Propeller pylons load a wing through heavy ribs. If that load reached the skins only by way of the spars, it would bend their 3 mm webs. This part joins a rib's face directly to the skin.

Requirements:
- It sits in the corner between rib and skin, which meet at about 90°.
- The pylons' ribs have a large window. Along the lower skin it leaves a band of rib only 19 mm wide to bond to.
- The skin is 0.8 mm aluminium, flat or curved to a radius of 1,500 mm along the corner. It may not be pierced here.
- Stringers run up to the corner every 95 mm. Each covers 20 mm of skin, which leaves 75 mm clear.
- Three parts a skin share the load of each rib. Each passes 8 kN along the corner when one propeller of a pair has stopped.
- It is closed in for good, in a dry wing.
- 480 a year.

With no holes allowed in the skin, adhesive has to carry the load, and the part is mainly two bonding faces at a right angle. Standard aluminium angle has that shape already. I saw it to length from 30 × 30 × 2 in 6061, with no drilling or bending.

A length of 67 leaves 4 mm to the stringer on each side. Each leg then offers 30 × 67 = 2,010 mm², so 8 kN gives 4 MPa in the adhesive where the whole leg bonds. Beside the window in a pylon's rib, the leg stands 11 mm over the edge and bonds over only 19 × 67 = 1,273 mm², which gives 6.3 MPa on average. A toughened epoxy on well-prepared aluminium shears at 20 MPa or more, so a factor of three is left there. The metal carries 8,000 / (67 × 2) = 60 MPa of shear, well inside what 6061 bears.

The short length also suits the curved skin. Over 67 mm, a radius of 1,500 rises by only 67² / (8 × 1,500) = 0.4 mm, which the adhesive can fill. The angle can stay straight, and one piece serves every position.

The part in OpenSCAD (millimetres):

```openscad
// Shear clip. An angle with its corner on the y axis and its legs along +x and +z. Bonded between two stringers, it leads a rib's load into the skin, past the spars' thin webs.

$fn = 96;

// between the skins and the ribs that carry pylons, tips and flaperons
clip = 30;
clip_t = 2;
clip_l = 67;

rotate([90, 0, 0])
    linear_extrude(height = clip_l, center = true)
        union() {
            square([clip, clip_t]);
            square([clip_t, clip]);
        }
```
